- Back of a robot's screen housing. It comes off for service while the head stays on its neck.
- Datum: centre of the bezel's front face, 2.5 above the screen's centre; y up the screen, z out of it.
- Bezel: rim at z −12, 338 × 224, corners R26. A tongue on it, 70.4 wide, closes the lower edge ahead of the neck tube, back to z −23.
- Metal plate: back at z −16, M3 threads at (±135, ±60).
- Computer: 146 × 102 at y 22, reaching back to z −42; with the display it gives off 17 W.
- Neck tube: 70 wide, entering through the lower edge between z −25 and −56, leaning 17 degrees to the head.
- Microphones behind the lower edge need openings at x ±62 and ±128.
- Room: back to z −80.
- Wiped daily, gripped by hands; 2,000 a year.

The shell has to leave backwards past a fixed neck, so its notch for the tube is open to the rim: 71 mm wide, 0.5 mm clear on each side. The four microphone ports open to the rim too. With that, the whole piece draws in one direction and needs no slides.

I mould it in PC-ABS with 2.5 mm walls. It starts at the bezel's outline with a 0.2 mm gap, stays shallow round the edge, and swells only over the computer, to 56 mm behind the screen's face. That leaves 11.5 mm behind the heat sink. Fifteen upright slots, 3 × 36 mm, let the warm air out there.

Four sunk wells bring the screw seats down to the metal plate, so short M3 screws clamp plastic on metal and their heads lie out of sight. Their holes are 3.6 mm, because the shrinkage of a moulding this wide varies by more than a drilled plate's tolerance. The gate is in the middle of the upper edge.

The part in CadQuery (millimetres):

```python
"""Head shell. Its notch is open to the rim, so that it comes off with the head on the stem."""

import cadquery as cq

THIN_WALL = 2.5
DRAFT = 0.012  # rise over run, 0.7 degrees
FILLET = 1.5  # inside corners of mouldings
COARSE = {3: 3.6, 4: 4.8}  # ISO 273, where a wide moulding meets a drilled plate
STEM_W = 70
HEAD_W = 338
HEAD_H = 224
HEAD_R = 26
BEZEL_DEPTH = 12
HEAD_MICROPHONE_X = (62, 128)
HEAD_PLATE_Z = -12
HEAD_PLATE_T = 4
HEAD_PLATE_BACK = HEAD_PLATE_Z - HEAD_PLATE_T
SHELL_SCREWS = [(x, y) for y in (-60, 60) for x in (-135, 135)]


def oblong(z, w, h, r, x=0, y=0):
    """A closed wire with rounded corners, parallel to the screen at a given z."""
    return (
        cq.Workplane("XY", origin=(x, y, z))
        .moveTo(r - w / 2, -h / 2)
        .hLine(w - 2 * r)
        .tangentArcPoint((r, r))
        .vLine(h - 2 * r)
        .tangentArcPoint((-r, r))
        .hLine(2 * r - w)
        .tangentArcPoint((-r, -r))
        .vLine(2 * r - h)
        .tangentArcPoint((r, -r))
        .close()
        .val()
    )


def ruled(*wires):
    return cq.Workplane(obj=cq.Solid.makeLoft(list(wires), True))


def drafted(w, h, r, x, y, start, end, slope=DRAFT):
    """The outline at start, narrowing toward end by its draft (widening, if the slope is negative)."""
    by = -slope * abs(end - start)
    return ruled(oblong(start, w, h, r, x, y), oblong(end, w + 2 * by, h + 2 * by, r + by, x, y))


def well(x, y, top, bottom, d, wall=0):
    """A sunk seat for a screw: its outside, or with a wall the hollow in it."""
    r, length = d / 2 - wall, bottom - top - wall
    return cq.Workplane(
        obj=cq.Solid.makeCone(r, r + 0.02 * length, length, cq.Vector(x, y, bottom - wall), cq.Vector(0, 0, -1))
    )


def head_plan(z, inset):
    return oblong(z, HEAD_W - 2 * inset, HEAD_H - 2 * inset, HEAD_R - inset)


def head_shell_body(wall=0):
    """The back swells over the computer."""
    shoulder, back = -28 + 0.4 * wall, -56 + wall
    body = ruled(
        head_plan(-BEZEL_DEPTH - 0.2 + wall, wall),
        head_plan(shoulder, 1.5 + wall),
        head_plan(-33 + 0.9 * wall, 8 + 0.5 * wall),
        oblong(back, 214 - 0.6 * wall, 146 - 0.8 * wall, 18, 0, -13),
    )
    if wall:
        body = body.edges().filter(
            lambda e: min(abs(e.Center().z - shoulder), abs(e.Center().z - back)) < 0.01
        ).fillet(FILLET)
    return body


def head_microphone_port(x):
    return (
        cq.Workplane("XZ", origin=(x, -HEAD_H / 2 - 5, 0))
        .polyline([(-3, -BEZEL_DEPTH + 1), (3, -BEZEL_DEPTH + 1), (2.5, -BEZEL_DEPTH - 8), (-2.5, -BEZEL_DEPTH - 8)])
        .close()
        .extrude(-10)
        .edges("|Y and <Z")
        .fillet(2)
    )


seat, room = HEAD_PLATE_BACK, head_shell_body(THIN_WALL)
for x, y in SHELL_SCREWS:
    # the crease where the well meets the back
    crease = cq.selectors.BoxSelector((x - 7, y - 7, -50), (x + 7, y + 7, -35))
    room = room.cut(well(x, y, -50, seat, 12)).edges(crease).fillet(THIN_WALL / 2)

shell = head_shell_body().cut(room)
for x in HEAD_MICROPHONE_X:
    shell = shell.cut(head_microphone_port(-x)).cut(head_microphone_port(x))
shell = shell.cut(drafted(STEM_W + 1, 40, 1, 0, -106, -BEZEL_DEPTH, -60, slope=-DRAFT))
for x, y in SHELL_SCREWS:
    shell = shell.cut(well(x, y, -50, seat, 12, 2.2))
shell = shell.cut(
    cq.Workplane("XY", origin=(0, 0, seat)).pushPoints(SHELL_SCREWS).circle(COARSE[3] / 2).extrude(-2.2)
)
for x in range(-63, 64, 9):  # vents
    shell = shell.cut(drafted(3, 36, 1.4, x, 25, -52, -57, slope=-0.03))

result = shell
```
